In a prosthetic knee's oil damper this body guides a 25 mm piston over 24 mm of stroke at up to 275 bar, and below it a sprung 22 mm piston that stores oil under 2 bar; 600 a year, −10 to +40 °C. Heights count from the lower pivot along the piston's axis: the foot joins at 20 mm (23 mm pilot, two M4 screws at x = ±17.5, a 2.5 mm dowel), the rod guide closes the top at 120 mm (M28 × 1, with a 26 mm seal seat down to 100.9), and an M8 × 1 relief valve and a 7 mm check valve link chamber and store. Two 10 mm valve liners with motors enter from below at 45 mm, ported at 57.5 and 64, one with a 7 mm check valve above it; two M6 × 0.75 fill valves, a Hall board and a small magnet also mount on it, within 24 mm to each side, 31 behind and 18 in front.

Chamber, store and valve block are one milling of 7075-T6, so no high-pressure joint lies between them.

The barrel is 32 mm outside. At 275 bar its hoop stress is 27.5 × (16² + 12.5²) / (16² − 12.5²) = 114 MPa, and 134 MPa at the 26 mm seal seat. An 8 mm web parts chamber from store and takes the relief and check valves. The store sees only 2 bar, so it can be slimmer, at 28 mm.

The valve block stands at the rear, 40.4 mm wide. Its liner bores leave 2.9 mm of metal to the chamber. They are 9.97 mm, for a press fit. They, the check valves' seats, the holes for plugs and dowels and all threads are masked when the rest is hard anodised for wear: a layer of 0.04 mm, half of it growth, narrows a hole by 0.04 mm, more than the 0.03 mm of the press fits, and the plugs must bite into bare metal. The 22, 23, 25 and 26 mm bores take the layer, so they are cut 0.04 mm wider and end at size.

Oil ways are straight drillings, mostly of 3.3 mm. Six are closed by expander plugs, and two upright galleries end in the fill valves' threads, so the damper fills from the bottom and bleeds at the top. That takes a moving rod: with it drawn out, the chamber's lower port, at 64 mm, ends 23 mm under the piston, and some 10 ml of air would stay there and let the knee sink. So the rod is worked through its full stroke, with the throttle valves in both liners open and oil pumped in below, until it leaves the top without air. A rib carries the galleries above and below the block. Two more ribs hold the foot's screws. Every bore that a seal enters begins with a cone at 30° to its axis.

The model, in FreeCAD:

```python
"""Cylinder."""

import math
import FreeCAD as App
import Part
from FreeCAD import Vector

THIN_PRESS = 0.03
LEAD = 0.3  # lead-in of bores and shafts
PITCH = {1.6: 0.35, 2: 0.4, 2.5: 0.45, 3: 0.5, 4: 0.7, 5: 0.8, 6: 1, 8: 1.25}
BORE_D, BARREL_D, BARREL_Z, WEB_Z, GUIDE_SEAT = 25, 32, (20, 120), (40, 48), (26, 100.9)
STORE_D = 22
STORE_OD = 28
GUIDE_THREAD = (28, 1)
SEAL_CONE = 30  # lead-in of every bore that a seal enters
FOOT_FLANGE = 4.5
FOOT_PILOT = (23, 3)
FOOT_SOCKET = 6.2
FOOT_SCREW, FOOT_SCREW_X, FOOT_DOWEL, FOOT_DOWEL_AT, RIB_R = (4, 12), 17.5, (2.5, 6), (13.6, 2), 4  # screws and dowel set the lower pivot square to the valve block
BLOCK_Z, BLOCK_HALF, BLOCK_Y, BLOCK_FLAT, BLOCK_CORNER = (45, 83), 20.2, 27.5, 15, 7.9
SPINE_Z, SPINE_HALF, SPINE_BLEND = (34, 112), (4.6, 6), 4.2  # under and over the block
VALVE_X, VALVE_Y, CROSS_Y, GALLERY_Y, STORE_PORT_Y = 10.3, 17.6, 19, 20, 8
OUTLET_Z, INLET_Z, RETURN_Z, TOP_PORT_Z, STORE_PORT_Z, VENT_Z = 57.5, 64, 78, 102.6, 44, 25.3
VALVE_TURN = 25
LINER_D = 10
LINER_SEAT = 68.5
LINER_FLANGE = 2
MOTOR_FLANGE = 1.5
VALVE_SCREW, VALVE_DOWEL, VALVE_EAR_AT = (2, 8), (2.5, 8), 7.25  # one dowel clocks block, liner and motor
CHECK_D, CHECK_L, CHECK_X = 7, 6, -5.5  # wider than the liner's 6 mm bore, so that the liner's end backs the valve over it against the oil
RELIEF_X = 4.3
RELIEF_THREAD = (8, 1)
FILL_THREAD = (6, 0.75)
FILL_STEM = 5
PORT_PLUG = (4, 4, 3.3)  # diameter, length, the passage behind it
GALLERY_STEP = (4, 20)  # the long upper gallery starts wider
GUIDE_STEM = 6.5
TILT_MAGNET = (4, 2)
TILT_MAGNET_Z = 42.5
HALL_SCREWS = [(24, 86.5), (24, 97)]

SIDES = (1, -1)
UP, DOWN, BACK, FORE = (0, 0, 1), (0, 0, -1), (0, 1, 0), (0, -1, 0)


class Bore:
    def __init__(self, at, way, d, depth, kind="drill", lead=0, pitch=0, under=0, start=0):
        self.at, self.way, self.d, self.depth, self.kind = at, way, d, depth, kind
        self.lead, self.pitch, self.under, self.start = lead, pitch, under, start


def tapped(at, way, d, depth, pitch=None, start=0, under=None, kind="tap"):
    pitch = pitch or PITCH[d]
    return Bore(at, way, d, depth, kind, 0, pitch, 2.5 * pitch if under is None else under, start)


def seal_cone(bore, d):
    """The lead-in from the bottom of this bore into a smaller one."""
    start, rise = bore.depth + bore.under, (pilot(bore) - d) / 2
    return Bore(bore.at, bore.way, d, start + rise / math.tan(math.radians(SEAL_CONE)), "cone", rise, start=start)


def placed(place, *bores):
    """The same holes, moved to this place."""
    return [Bore(place.multVec(Vector(*b.at)), place.Rotation.multVec(Vector(*b.way)), b.d, b.depth, b.kind, b.lead, b.pitch, b.under, b.start) for b in bores]


def pilot(bore):
    """The drill that goes before a tap or a reamer."""
    size = bore.d - bore.pitch if "tap" in bore.kind else bore.d - 0.2 if bore.kind == "ream" else bore.d
    step = 0.05 if size <= 3 else 0.1 if size <= 13 else 0.5
    return round(math.floor(size / step + (0.01 if size > 13 else 0.51)) * step, 2)


def bore_solid(bore):
    r, core, end = bore.d / 2, pilot(bore) / 2, bore.depth + bore.under
    points = [(0, bore.start - 0.01), (r + bore.lead, bore.start - 0.01)]
    if bore.lead:
        points += [(r + bore.lead, bore.start), (r, bore.start + bore.lead)]
    if bore.kind == "cone":
        points = [(0, bore.start), (r + bore.lead, bore.start), (r, end), (0, end)]
    elif bore.kind == "drill" or bore.under:
        points += [(r, bore.depth)]
        if bore.under:
            points += [(core, bore.depth), (core, end)]
        points += [(0, end + 0.6 * core * (bore.kind != "flat tap"))]
    else:
        points += [(r, end), (0, end)]
    profile = Part.Face(Part.makePolygon([Vector(x, 0, z) for x, z in points + points[:1]]))
    solid = profile.revolve(Vector(0, 0, 0), Vector(0, 0, 1), 360)
    way = Vector(*bore.way)
    seam = Vector(way.z, 0, way.x + way.y)
    solid.Placement = App.Placement(Vector(*bore.at), App.Rotation(seam, way.cross(seam), way, "ZXY"))
    return solid


def belt(*discs):
    """The outline that runs anticlockwise round discs (x, y, r): r is negative for a hollow, 0 for a corner."""
    ways = [math.atan2(q[1] - p[1], q[0] - p[0]) - math.acos((p[2] - q[2]) / math.dist(p[:2], q[:2])) for p, q in zip(discs, discs[1:] + discs[:1])]

    def on(disc, way):
        return Vector(disc[0] + disc[2] * math.cos(way), disc[1] + disc[2] * math.sin(way), 0)

    edges = []
    for k, disc in enumerate(discs):
        sweep = (ways[k] - ways[k - 1]) % math.tau - math.tau * (disc[2] < 0)
        if disc[2]:
            edges.append(Part.Arc(on(disc, ways[k - 1]), on(disc, ways[k - 1] + sweep / 2), on(disc, ways[k])).toShape())
        edges.append(Part.LineSegment(on(disc, ways[k]), on(discs[(k + 1) % len(discs)], ways[k])).toShape())
    return Part.Face(Part.Wire(edges))


def spine_corners(r, half):
    """The rib that carries an oil gallery, on a tube of this radius."""
    y = math.sqrt((r + SPINE_BLEND) ** 2 - (half + SPINE_BLEND) ** 2) + 0.01
    right = [(half + SPINE_BLEND, y, -SPINE_BLEND), (half - 1, BLOCK_Y - 1, 1)]
    return [(0, 0, r), *right, *[(-x, y, c) for x, y, c in right[::-1]]]


def store_plan(spine=False):
    """The store's tube with the two ribs that take the foot's screws."""
    far, near = STORE_OD / 2 + SPINE_BLEND + 0.01, RIB_R + SPINE_BLEND + 0.01
    x = (far**2 - near**2 + FOOT_SCREW_X**2) / (2 * FOOT_SCREW_X)
    y = math.sqrt(far**2 - x**2)
    right, left = ([(0, 0, STORE_OD / 2), (s * x, -s * y, -SPINE_BLEND), (s * FOOT_SCREW_X, 0, RIB_R), (s * x, s * y, -SPINE_BLEND)] for s in SIDES)
    rib = spine_corners(STORE_OD / 2, SPINE_HALF[0]) if spine else []
    return belt(*right, *rib, *left)


def cylinder_form():
    r, right = BARREL_D / 2, [(BLOCK_HALF - BLOCK_CORNER, y, BLOCK_CORNER) for y in (BLOCK_FLAT, BLOCK_Y - BLOCK_CORNER)]
    block = belt((0, 0, r), *right, *[(-x, y, c) for x, y, c in right[::-1]])
    levels = [BARREL_Z[0], SPINE_Z[0], *BLOCK_Z, SPINE_Z[1], BARREL_Z[1]]
    plans = [store_plan(), store_plan(spine=True), block, belt(*spine_corners(r, SPINE_HALF[1])), Part.Face(Part.Wire(Part.makeCircle(r)))]
    solids = [plan.translated(Vector(0, 0, low)).extrude(Vector(0, 0, high - low)) for plan, low, high in zip(plans, levels, levels[1:])]
    cylinder = solids[0]
    for solid in solids[1:]:
        cylinder = cylinder.fuse(solid).removeSplitter()
    return cylinder


def port_thread(at, way, thread, stem, kind="flat tap"):
    """The thread for a stem of this length, flat-bottomed unless it is a plain tap."""
    return tapped(at, way, thread[0], stem + 1.6 * thread[1], thread[1], under=1.6 * thread[1], kind=kind)


TOP, BOTTOM, WEB = (0, 0, BARREL_Z[1]), (0, 0, BARREL_Z[0]), WEB_Z[1] - WEB_Z[0]
GUIDE_PORT = port_thread(TOP, DOWN, GUIDE_THREAD, GUIDE_STEM)
GUIDE_BORE = Bore(TOP, DOWN, GUIDE_SEAT[0], BARREL_Z[1] - GUIDE_SEAT[1], "fine")
FOOT_PORT = Bore(BOTTOM, UP, FOOT_PILOT[0], FOOT_SOCKET, "fine", LEAD)
VALVE_SEATS = [App.Placement(Vector(s * VALVE_X, VALVE_Y, 0), App.Rotation(Vector(0, 0, 1), 90 - s * (90 - VALVE_TURN))) for s in SIDES]
FOOT_DOWEL_IN, VALVE_DOWEL_IN = FOOT_DOWEL[1] / 2, VALVE_DOWEL[1] / 2
CYLINDER_BORES = [
    GUIDE_PORT, seal_cone(GUIDE_PORT, GUIDE_SEAT[0]), GUIDE_BORE, seal_cone(GUIDE_BORE, BORE_D), Bore(TOP, DOWN, BORE_D, BARREL_Z[1] - WEB_Z[1], "fine"),
    FOOT_PORT, seal_cone(FOOT_PORT, STORE_D), Bore(BOTTOM, UP, STORE_D, WEB_Z[0] - BARREL_Z[0], "fine"),
    *(tapped((s * FOOT_SCREW_X, 0, BARREL_Z[0]), UP, FOOT_SCREW[0], FOOT_SCREW[1] - FOOT_FLANGE + 1.5) for s in SIDES),
    Bore((*FOOT_DOWEL_AT, BARREL_Z[0]), UP, FOOT_DOWEL[0] - 0.02, FOOT_DOWEL_IN, "ream", under=0.6),
    tapped((RELIEF_X, 0, WEB_Z[0]), UP, RELIEF_THREAD[0], WEB + 2, RELIEF_THREAD[1], under=0),
    *(Bore((s * VALVE_X, VALVE_Y, BLOCK_Z[0]), UP, LINER_D - THIN_PRESS, LINER_SEAT - BLOCK_Z[0], "fine", LEAD) for s in SIDES)]
VALVE_FIXINGS = [
    *(tapped((0, s * VALVE_EAR_AT, BLOCK_Z[0]), UP, VALVE_SCREW[0], VALVE_SCREW[1] - LINER_FLANGE - MOTOR_FLANGE + 0.8) for s in SIDES),
    Bore((VALVE_EAR_AT, 0, BLOCK_Z[0]), UP, VALVE_DOWEL[0] - 0.02, VALVE_DOWEL_IN, "ream", under=0.6)]
PASSAGE = PORT_PLUG[2]
OIL_WAYS = [
    Bore((VALVE_X, BLOCK_Y, INLET_Z), FORE, PASSAGE, 24),
    Bore((0, BLOCK_Y, TOP_PORT_Z), FORE, PASSAGE, BLOCK_Y - BORE_D / 2),
    Bore((0, BLOCK_Y, STORE_PORT_Z), FORE, PASSAGE, BLOCK_Y - STORE_PORT_Y),
    Bore((-BLOCK_HALF, CROSS_Y, INLET_Z), (1, 0, 0), PASSAGE, BLOCK_HALF + 0.5),
    Bore((BLOCK_HALF, CROSS_Y, OUTLET_Z), (-1, 0, 0), PASSAGE, BLOCK_HALF + VALVE_X),
    Bore((BLOCK_HALF, CROSS_Y, RETURN_Z), (-1, 0, 0), PASSAGE, BLOCK_HALF + 0.5)]
GALLERIES = [
    Bore((0, GALLERY_Y, SPINE_Z[0]), UP, PASSAGE, OUTLET_Z + 0.5 - SPINE_Z[0]),
    Bore((0, GALLERY_Y, SPINE_Z[1]), DOWN, PASSAGE, SPINE_Z[1] - INLET_Z + 0.5, start=GALLERY_STEP[1])]
CHECK_SEATS = [
    Bore((CHECK_X, 0, WEB_Z[1]), DOWN, CHECK_D - THIN_PRESS, CHECK_L, "ream", under=0.1),
    Bore((VALVE_X, VALVE_Y, LINER_SEAT), UP, CHECK_D - THIN_PRESS, CHECK_L, "ream", under=0.1)]
CYLINDER_JIG_BORES = [
    *OIL_WAYS,
    *(Bore(way.at, way.way, PORT_PLUG[0], PORT_PLUG[1], "ream", under=0.1) for way in OIL_WAYS),
    Bore(GALLERIES[1].at, DOWN, *GALLERY_STEP),
    *GALLERIES,
    *(port_thread(way.at, way.way, FILL_THREAD, FILL_STEM, "tap") for way in GALLERIES),
    *(Bore(seat.at, seat.way, PASSAGE, depth) for seat, depth in zip(CHECK_SEATS, (WEB + 0.3, RETURN_Z + 0.5 - LINER_SEAT))),
    *CHECK_SEATS,
    *(bore for seat in VALVE_SEATS for bore in placed(seat, *VALVE_FIXINGS)),
    Bore((0, STORE_PORT_Y, WEB_Z[0]), UP, 4, STORE_PORT_Z + 0.5 - WEB_Z[0]),
    Bore((0, -STORE_OD / 2, VENT_Z), BACK, 1.5, 3.5),
    Bore((0, -STORE_OD / 2, TILT_MAGNET_Z), BACK, TILT_MAGNET[0] + 0.1, TILT_MAGNET[1]),
    *(tapped((SPINE_HALF[1], *at), (-1, 0, 0), 2, 3.6, under=0.6) for at in HALL_SCREWS)]

drilled = cylinder_form()
for bore in CYLINDER_BORES + CYLINDER_JIG_BORES:
    drilled = drilled.cut(bore_solid(bore))

result = drilled.removeSplitter()
Part.show(result)
```
